A 19.4 g toy dog moves because its tail spins out of balance. Your part is that tail.

It plugs on a 3.0 mm ribbed pin, 5.2 mm long, that points rearward from a collar 4.8 mm across and 0.3 mm high, on a flange 8.4 mm across. The pin's root is the datum. The shaft's axis is 25.5 mm above the table, and the tail must never touch it, though the shaft can tilt and drop by 0.15 mm. The nearest fixed piece ends 1.7 mm in front of the datum, within the tail's circle.

At 2,400 rpm the sideways pull should about equal the toy's weight, which calls for roughly 3 g·mm of unbalance. The drive gives 0.10 mN·m when running, so the tail must be easy to lift over the top. Children pull it off by hand and may touch it while it turns. 200,000 a year.

An unbalance of 3 g·mm could come from a metal weight, but a plastic blade reaches it if it is long. I use one ABS moulding with a single elliptical blade, 22 mm long and 6.9 mm wide. Its tip runs at 24.2 mm, 1.3 mm above the table.

The blade is 1.2 mm thick at the tip and thickens to nearly 3 mm at the hub. That gives about 0.26 g at 12 mm, or 3.1 g·mm. Lifting it takes 0.03 mN·m, a third of the drive's torque. It leans back by 8°, so the tip moves away from the body. Its rim is rounded by 0.3 mm for fingers.

The hub is a dome 8.8 mm across, a little wider than the flange in front of it. A ring-shaped hollow leaves walls of 0.9 to 1.0 mm round it and round the 3.0 mm bore, which limits sinking there; the blade's thick root may still show some. The bore has a lead-in for the pin.

Without draft, the skirt, the ring-shaped hollow and the blade's rim would drag along the mould's steel. I give them about 1°, which takes only 0.06 mm a side over the hollow's 3.2 mm depth; the short bore stays parallel, to grip the pin. The mould parts along the blade's front edge and round the hub at that level, and the hub narrows both ways from there. If it narrowed only rearward, it would catch by 0.02 mm beneath the blade.

CAD program (FreeCAD, mm):

```python
"""Tail. The pin's root is at z = 0, z points rearward along the shaft, and the blade lies toward -x."""

import math
import FreeCAD as App
import Part
from FreeCAD import Vector

PEG = 3.0  # bore for the ribbed pin
TAIL_HUB_D, TAIL_SKIRT, TAIL_DOME, TAIL_WALL = 8.8, 2.8, 2.4, 0.95
BLADE_TIP, BLADE_LENGTH, BLADE_WIDTH, BLADE_THICK = 24.2, 22.0, 6.9, 1.2
BLADE_PITCH = 8
BLADE_CONE = 8
BLADE_Z = 1.4
BLADE_WEDGE = 4.5  # degrees by which its back thickens from tip to root
BLADE_ROOT = 3.0  # the blade ends flat at this radius, hidden in the hub
DRAFT = 1.0  # of the skirt, the hollow and the blade's rim; the bore is parallel


def slope(angle):
    return math.tan(math.radians(angle))


def post(d, z0, z1, draft):
    """A round boss or hole of diameter d at z1, which widens toward z0."""
    height = abs(z1 - z0)
    wide = d / 2 + height * slope(draft)
    if z1 > z0:
        return Part.makeCone(wide, d / 2, height, Vector(0, 0, z0))
    return Part.makeCone(d / 2, wide, height, Vector(0, 0, z1))


def above(point, normal):
    """A large block on the side of the plane that its normal points to."""
    block = Part.makeBox(100, 100, 100, Vector(-50, -50, 0))
    block.Placement = App.Placement(point, App.Rotation(Vector(0, 0, 1), normal))
    return block


def blade_section(z, more):
    """The blade's outline at height z, grown by more and cut flat at the root."""
    ellipse = Part.Ellipse(Vector(BLADE_LENGTH / 2 - BLADE_TIP, 0, z),
                           BLADE_LENGTH / 2 + more, BLADE_WIDTH / 2 + more)
    start = math.acos((BLADE_TIP - BLADE_LENGTH / 2 - BLADE_ROOT) / ellipse.MajorRadius)
    end = 2 * math.pi - start
    flat = Part.LineSegment(ellipse.value(end), ellipse.value(start))
    return Part.Wire([ellipse.toShape(start, end), flat.toShape()])


def tail_hollow():
    hollow = post(TAIL_HUB_D - 2 * TAIL_WALL, 0, TAIL_SKIRT + 0.4, DRAFT)
    hollow = hollow.cut(post(PEG + 2 * TAIL_WALL, TAIL_SKIRT + 1, 0, DRAFT))
    bore = Part.makeCylinder(PEG / 2, TAIL_SKIRT + TAIL_DOME)
    lead = Part.makeCone(PEG / 2 + 0.2, PEG / 2, 0.4)
    return hollow.fuse(bore.fuse(lead)).removeSplitter()


def tail_dome():
    """The hub, widest where the mould parts, level with the blade's front; it narrows both ways from there."""
    top = TAIL_SKIRT + TAIL_DOME
    dome = post(TAIL_HUB_D - 2 * (top - BLADE_Z) * slope(DRAFT), BLADE_Z, top, DRAFT)
    dome = dome.makeFillet(TAIL_DOME + 0.1, [e for e in dome.Edges if e.CenterOfMass.z > top - 0.01])
    skirt = post(TAIL_HUB_D - 2 * BLADE_Z * slope(DRAFT), BLADE_Z, 0, DRAFT)
    return dome.fuse(skirt).removeSplitter()


tip = Vector(-BLADE_TIP, 0, BLADE_Z + BLADE_TIP * slope(BLADE_CONE) + BLADE_THICK / 2)
sections = []
for z in (0, 10):  # the rim narrows rearward, and has its size at the tip's front edge
    more = (tip.z - BLADE_THICK - z) * slope(DRAFT)
    sections.append(blade_section(z, more))
blade = Part.makeLoft(sections, True, True)

back_normal = Vector(slope(BLADE_CONE - BLADE_WEDGE), slope(BLADE_PITCH), 1)
blade = blade.cut(above(tip, back_normal))
front_normal = Vector(slope(BLADE_CONE), slope(BLADE_PITCH), 1).normalize()
blade = blade.common(above(Vector(0, 0, BLADE_Z) - front_normal * (BLADE_THICK / 2), front_normal))

rim = [e for e in blade.Edges if e.CenterOfMass.x < -BLADE_ROOT - 0.1]  # all but the flat end
blade = blade.makeFillet(0.3, rim)

tail = blade.fuse(tail_dome()).removeSplitter()
result = tail.cut(tail_hollow()).removeSplitter()
Part.show(result)
```
